The hub carries a turning rail on two 688 ball bearings (8 x 16 x 5 mm) that run on a fixed post, in a tape picker built 4,000 times a year. Taking the rail's underside as datum, the bearings' lower faces lie 16.2 and 5.2 mm below it, and the rail has a 19 mm bore, 6 mm deep, for the hub's upper end. A plastic drive wheel with a 19 mm bore surrounds the hub from the rail down to 16.2 mm below, and the post's screw, with a 10 mm washer, rises 4.5 mm above the datum inside it. A shuttle at the rail's end tips the joint with 0.9 N m, and its picker pulls sideways with up to 28 N, 47 mm above the datum.

The sideways pull gives most of the load: 28 N, 61 mm above the middle of the lower bearing, puts 28 x 61 / 11 = 155 N on the upper one. The shuttle's 0.9 N m adds 900 / 11 = 82 N at right angles to that, which makes √(155² + 82²) = 175 N. That is light for a 688, so what counts is that both sit in line and square to the rail. I turn the hub from 303 stainless bar and cut the bearing bore, the wheel's pilot and the end that goes into the rail in one chucking.

One 16 mm bore, 0.015 mm tight, takes both bearings from below. It ends in a 1 mm shoulder against which the upper outer ring rests. Above that, a 14 mm opening clears the washer and the screw's head.

Outside, the upper end is 19.03 mm for a press fit in the rail, and the rest is 18.96 mm, so the wheel slides on and is centred without being squeezed. That leaves a 1.5 mm wall round the bearings. Chamfers at both ends start the presses.

The part in CadQuery (millimetres):

```python
"""Hub. One bore takes both bearings from below.

z runs up from the floor under the picker; the rail's underside, the brief's datum, is at RAIL_UNDER.
"""

import cadquery as cq

RAIL_UNDER = 24.7
PIVOT_BEARING = (8, 16, 5)
PIVOT_BEARING_Z = (8.5, 19.5)
BEARING_PRESS = 0.015
PIVOT_TOP = PIVOT_BEARING_Z[1] + PIVOT_BEARING[2]
HUB_D, HUB_IN, HUB_PRESS, HUB_PLAY, HUB_NECK = 19, 6, 0.03, 0.04, 14  # the steel hub is pressed into the rail and carries it; the wheel only drives


def turned(points):
    """A body of revolution about z from its half section, (r, z)."""
    return cq.Workplane("XZ").polyline(points).close().revolve(360, (0, 0, 0), (0, 1, 0))


pilot, grip, seat = (HUB_D - HUB_PLAY) / 2, (HUB_D + HUB_PRESS) / 2, (PIVOT_BEARING[1] - BEARING_PRESS) / 2
low, top = PIVOT_BEARING_Z[0], RAIL_UNDER + HUB_IN
hub = turned([(seat + 0.3, low), (pilot - 0.4, low), (pilot, low + 0.4), (pilot, RAIL_UNDER), (grip, RAIL_UNDER + 0.3), (grip, top - 0.4), (grip - 0.4, top), (HUB_NECK / 2, top),
              (HUB_NECK / 2, PIVOT_TOP), (seat, PIVOT_TOP), (seat, low + 0.3)])

result = hub
```
